480 covers a year are needed for belt drives on the steered wheels of a site robot. Each keeps fingers, grit and adhesive out of the belt.

The datum is the axle's centre on the outer face of a flat steel leg.

- The leg is 142 mm wide, rounded about the axle below, and ends 176 mm above it.
- The large pulley is on the axle, 68 mm across. The small one is 137 mm above it. Both stand 21 mm off the leg.
- Six M5 screw heads lie on a 108 mm circle about the axle. Washers on the motor's screws reach up to 169 mm.
- The leg has four M4 threads, 54 mm to each side, at heights of 72 and 156 mm.
- The wheel steers about a vertical line 46 mm behind the leg's outer face. Nothing may pass 98 mm from that line, or it hits the cart's skirt.
- The cover takes kicks, and comes off to tension the belt.

The cover must enclose a tall belt drive in little depth and survive kicks. ABS is tough and paints well, and 480 a year justify a mould. The sprue is in the face.

The outline is 132 mm wide, round about the axle and square at the top, 174 mm up. Inside the 3 mm wall that leaves nearly 5 mm beside the screw heads on the 108 mm circle, and 2 mm over the motor's washers.

The depth is 26 mm, so 23 mm inside clears the pulleys by 2 mm. The outer corners then pass just over 96 mm from the steering line, inside the 98 mm allowed.

Four hollow posts reach down to the leg. The M4 heads sit sunk in them on a 4 mm floor, so kicks miss the screws, and tightening presses the posts on steel instead of bending the face. Walls and posts have draft to leave the mould.

The width and the posts, 12 mm across at the rim, also suit the mould. Between each post and the side wall the gap is 23 mm deep and narrows from 3 mm at the rim to 2.1 mm at the face, and the mould's core must fill it with steel. In a cover 130 mm wide with 13 mm posts it would narrow to 0.6 mm, and steel that thin soon breaks. The slimmer posts still have 2 mm of wall round the sunk heads.

The part in build123d (millimetres):

```python
"""Wheel cover."""

import math
from build123d import *

def corners(dx, dy, z, x=0, y=0):
    return [(x + i * dx, y + j * dy, z) for i in (-1, 1) for j in (-1, 1)]


CLEAR = {3: 3.4, 4: 4.5, 5: 5.5, 6: 6.6, 8: 9, 10: 11, 12: 13.5}  # ISO 273, medium
COUNTERBORE = {3: 6.5, 4: 8, 5: 9.5, 6: 11, 8: 14, 10: 17.5, 12: 20}
COVER_WALL, COVER_SEAT = 3, 4  # plastic covers: wall, and floor under a screw head
Z = Vector(0, 0, 1)
UP = (Align.CENTER, Align.CENTER, Align.MIN)
TYRE = (200, 60)
LEG_TOP = 276
WHEEL_COVER = (66, 26)
WHEEL_COVER_SCREWS = corners(54, 42, 0, 0, 114)


def outline(points):
    """A face within corners (x, y) or (x, y, corner radius)."""
    spots = [Vector(p[0], p[1]) for p in points]
    if sum(a.cross(b).Z for a, b in zip(spots, spots[1:] + spots[:1])) < 0:
        return outline(points[::-1])
    turns = []
    for k, spot in enumerate(spots):
        radius = points[k][2] if len(points[k]) > 2 else 0
        back, on = (spots[k - 1] - spot).normalized(), (spots[(k + 1) % len(spots)] - spot).normalized()
        half = math.radians(back.get_angle(on)) / 2
        leg = radius / math.tan(half)
        turns.append((spot + back * leg, spot + (back + on).normalized() * (radius / math.sin(half) - radius), spot + on * leg) if radius else (spot,))
    edges = []
    for turn, following in zip(turns, turns[1:] + turns[:1]):
        if len(turn) == 3:
            edges.append(Edge.make_three_point_arc(*turn))
        if (following[0] - turn[-1]).length > 1e-5:
            edges.append(Edge.make_line(turn[-1], following[0]))
    return Face(Wire(edges))


def boss(points, out, diameter, height, mode=Mode.ADD):
    with Locations(*[Plane(p, z_dir=out) for p in points]):
        Cylinder(diameter / 2, height, align=UP, mode=mode)


def stacked(sections, ruled=True):
    """A solid lofted through (z, sketch)."""
    return Solid.make_loft([(Plane.XY.offset(z) * face).outer_wire() for z, face in sections], ruled)


def cover_shell(outer, inner, seats, height, draft=0.75, post=13):
    """A plastic cover with hollow posts for sunk M4 screws; the posts stand on the rim's plane."""
    pins = lambda d, z: [Solid.make_cone(d / 2, d / 2 + height * math.tan(math.radians(draft)), height, Plane((x, y, z))) for x, y, _ in seats]
    with BuildPart() as cover:
        add(outer)
        add(inner - pins(post, 0), mode=Mode.SUBTRACT)
        boss(seats, Z, CLEAR[4], 2 * COVER_SEAT, Mode.SUBTRACT)
        add(pins(COUNTERBORE[4], COVER_SEAT), mode=Mode.SUBTRACT)
    return cover.part


(radius, depth), top = WHEEL_COVER, LEG_TOP - TYRE[0] / 2 - 2
plan = lambda inset: outline([(inset - radius, top - inset, 8 - inset), (inset - radius, inset - radius, radius - inset), (radius - inset, inset - radius, radius - inset), (radius - inset, top - inset, 8 - inset)])

result = cover_shell(stacked([(0, plan(0)), (depth - 1.5, plan(0.6)), (depth, plan(2))]), stacked([(-1, plan(COVER_WALL)), (depth - COVER_WALL, plan(COVER_WALL + 0.6))]), WHEEL_COVER_SCREWS, depth, post=12)  # the mould's core keeps 2.1 of steel between post and wall
```
